Under a small home robot, the owner changes a memory card through an opening in the shell's floor. This part closes it against hair and dust.

- The opening is 14.6 x 15.6 mm with 1.5 mm corners, in a gently curved floor 2.25 mm thick. Its walls, and the rebate's, lean 15 degrees forward toward the top.
- Round it, on the outside, runs a rebate 1.6 mm wide and 1.2 mm deep.
- At the front the rebate runs on as a scoop 6.2 mm wide, to 7.6 mm from the opening's edge.
- Nothing may hang below the floor's outer surface. A card socket leaves about 3 mm above that surface at the front, 2.8 mm at its front corners, and more behind.
- It opens with a fingernail, without tools, and must neither fall out as the robot drives nor be pushed in.
- 100,000 a year.

It must hold itself, seal and come out by nail, so I press it in silicone: a soft lip can snap through the opening, and can also be pulled out of the mould past its undercut.

A shoulder 1.5 mm wide fills the rebate with 0.1 mm of play all round and stops the plug from going in. The body is 0.3 mm larger than the opening. Silicone of this size is moulded to about 0.2 mm either way and the opening to 0.1 mm, so at worst the body still just fills it; if it were only 0.08 mm larger, it could sit 0.2 mm loose. Above the floor a lip 0.6 mm high hooks over the edge, chamfered on top to lead it in. It reaches 0.5 mm past the opening all round; the squeezed body draws it in by up to 0.15 mm, which leaves at least 0.35 mm to hold. Shoulder and lip grip the 1.05 mm of floor left above the rebate.

The lip's top stands 2.85 mm above the outer surface. At that height the socket's front corners would press 0.05 mm into the plug, and with tolerances more, and push it down. So the top is sunk 0.3 mm, to 2.55 mm, and clears them by 0.25 mm. A rim stays round it, outside those corners, and keeps the lip at its full height; the chamfer leaves it 0.5 mm wide at its foot and 0.2 mm at its top. It passes the corners by 0.3 mm as drawn, but by only about 0.1 mm once the body is squeezed. Tolerances can therefore still bring it under them; then only this thin, soft edge touches, and bends.

At the front a tab 6 mm wide stands 3 mm out of the shoulder. It is 0.85 mm thick in a rebate 1.2 mm deep, which leaves 0.35 mm behind it. A nail is thicker, about 0.5 mm, but the soft tab gives way to it, and there is 3 mm of free scoop ahead of it. The outside follows the floor's curve.

The model, in CadQuery:

```python
"""Card plug, drawn in its place in the robot: z is the height above the ground, the front is toward -y, and the opening's middle lies 11.9 ahead of the origin."""

import math
import cadquery as cq

SQUEEZE = 0.3  # as much as silicone and shell together can miss their sizes by
FLOOR = 1.9
BOWL_TILT = 15  # the shell leaves its mould leaning forward, so the opening's walls and the plug's lean too
BOWL_WAY = cq.Vector(0, -math.sin(math.radians(BOWL_TILT)), math.cos(math.radians(BOWL_TILT)))
BELLY_X = (0, 12, 18, 24, 30, 36, 50)
BELLY = {0: (5.2, 5.2, 5.2, 5, 5, 5, 5), 14: (5.6, 6.8, 7.8, 7.6, 6.6, 6.4, 6.2), 28: (8.3, 9.6, 11.2, 12.6, 12.2, 10.6, 9),
         42: (15.4, 17, 17.6, 17.2, 16, 14.6, 13), 56: (27, 27, 26, 24, 22, 21, 20)}  # y: heights of the underside at BELLY_X
CARD_Y, CARD_DOOR, CARD_DOOR_Z = -11.9, (14.6, 15.6), 6
DOOR_REBATE, DOOR_LIP, DOOR_PAD = (1.6, 1.2), (0.5, 0.6), (2.8, 0.35)  # width and depth
DOOR_TAB = (3, 3, 0.85)
DOOR_SINK = (0.1, 0.3)  # the sunk top: distance inside the opening's outline, and depth
RUN_PLAY = 0.1


def belly(lift):
    """What lies under the shell's underside, raised by lift."""
    def section(y):
        line = [cq.Vector(x, y, z + lift) for x, z in zip(BELLY_X, BELLY[abs(y)])]
        line = [cq.Vector(-p.x, p.y, p.z) for p in line[:0:-1]] + line
        below = cq.Wire.makePolygon([line[-1], cq.Vector(BELLY_X[-1], y, -20), cq.Vector(-BELLY_X[-1], y, -20), line[0]])
        return cq.Wire.assembleEdges([cq.Edge.makeSpline(line, parameters=[p.x for p in line]), *below.Edges()])
    return cq.Solid.makeLoft([section(y) for y in sorted({*BELLY, *(-y for y in BELLY)})])


def card_door(grow=0, tab=0):
    """The card door's outline, grown, with a tab of that length at its front."""
    door = (
        cq.Sketch()
        .rect(CARD_DOOR[0] + 2 * grow, CARD_DOOR[1] + 2 * grow)
        .vertices().fillet(1.5 + grow)
        .reset()
    )
    if tab:
        front = (
            cq.Sketch()
            .rect(DOOR_TAB[0] + 2 * grow, 2 * (tab + grow))
            .vertices().fillet(0.5 + grow)
            .reset()
        )
        door = door.push([(0, -CARD_DOOR[1] / 2)]).face(front).reset().clean()
    return door.faces().val().moved(cq.Location(cq.Vector(0, CARD_Y, CARD_DOOR_Z)))


def door_layer(grow, low, high, tab=0):
    """That outline between two heights above the underside."""
    door = card_door(grow, tab)
    return (
        cq.Workplane(obj=cq.Solid.extrudeLinear(door, BOWL_WAY * 6))
        .union(cq.Workplane(obj=cq.Solid.extrudeLinear(door, BOWL_WAY * -6)))
        .intersect(cq.Workplane(obj=belly(high)))
        .cut(cq.Workplane(obj=belly(low)))
    )


shoulder, inside = DOOR_REBATE[0] - RUN_PLAY, FLOOR + DOOR_PAD[1]
lip = (  # it keeps the plug from falling out
    door_layer(DOOR_LIP[0], inside, inside + DOOR_LIP[1])
    .faces("%BSPLINE").faces(">Z").edges()
    .chamfer(0.7 * DOOR_LIP[1])
)
plug = (
    door_layer(shoulder, 0, DOOR_TAB[2], DOOR_TAB[1])  # a nail gets under its tab
    .union(door_layer(shoulder, DOOR_TAB[2] / 2, DOOR_REBATE[1]))  # the shoulder keeps it from going in
    .union(door_layer(SQUEEZE / 2, DOOR_REBATE[1] / 2, inside + DOOR_LIP[1] / 4))
    .union(lip)
    .cut(door_layer(-DOOR_SINK[0], inside + DOOR_LIP[1] - DOOR_SINK[1], inside + DOOR_LIP[1] + 1))  # it keeps clear of the card socket
)

result = plug
```
